The encoder on each wheel motor reads a small magnet that turns with the axle, and I need the piece that carries this magnet. The axle is steel and would draw off the field if the magnet sat right on it, so keep at least 3 mm between them.

Take the axle's end face as zero. The axle has a centred hole there, 6.05 mm across and 4 mm deep. The magnet is a disc of 6 x 3 mm, magnetised across. Its outer face must stand 6.5 mm from the axle's end, which leaves 3 mm to the circuit board. The end shield leaves a bore of 26 mm round it all.

It turns at up to 294 rpm and carries no load to speak of. The yearly need is 3,000.

The holder must not conduct the field, so it is aluminium, 6061, and being round all over it is turned from bar.

A pin of 6 mm enters the axle's hole by 3.5 mm. The hole is 4 mm deep, so the pin never bottoms and the shoulder seats on the axle's end. The 0.05 mm of play is room for glue, which is enough for a part without load. The pin's end has a 0.3 mm chamfer.

The body is 10 mm across and 5.5 mm long. A recess of 6.05 mm, 2 mm deep, centres the magnet and leaves 1 mm of it standing out, so its face comes to 5.5 + 1 = 6.5 mm. Under the recess 3.5 mm of aluminium separates magnet and steel. The wall round the magnet is 2 mm.

The part in FreeCAD (millimetres):

```python
"""Magnet holder."""

import FreeCAD as App
import Part
from FreeCAD import Vector

HOUSING_X1 = 195
HOUSING_L = 60
HOUSING_X0 = HOUSING_X1 - HOUSING_L
ENCODER_Z = 10.5
AXLE_X0 = 134
MAGNET_D, MAGNET_H, MAGNET_SUNK, MAGNET_X = 6, 3, 2, HOUSING_X0 - ENCODER_Z + 3
HOLDER_D = 10
HOLDER_PIN_L = 3.5
MAGNET_SEAT_D = MAGNET_D + 0.05
HOLDER_L, HOLDER_CHAMFER = AXLE_X0 - (MAGNET_X + MAGNET_H - MAGNET_SUNK), 0.3

# z = 0 lies on the axle's end
holder = Part.makeCylinder(HOLDER_D / 2, HOLDER_L)
pin = Part.makeCylinder(MAGNET_D / 2, HOLDER_PIN_L, Vector(0, 0, -HOLDER_PIN_L))
holder = holder.fuse(pin).removeSplitter()
pin_end = [e for e in holder.Edges if abs(e.CenterOfMass.z + HOLDER_PIN_L) < 1e-6]
holder = holder.makeChamfer(HOLDER_CHAMFER, pin_end)
seat = Part.makeCylinder(MAGNET_SEAT_D / 2, MAGNET_SUNK, Vector(0, 0, HOLDER_L - MAGNET_SUNK))
holder = holder.cut(seat)

result = holder
Part.show(result)
```
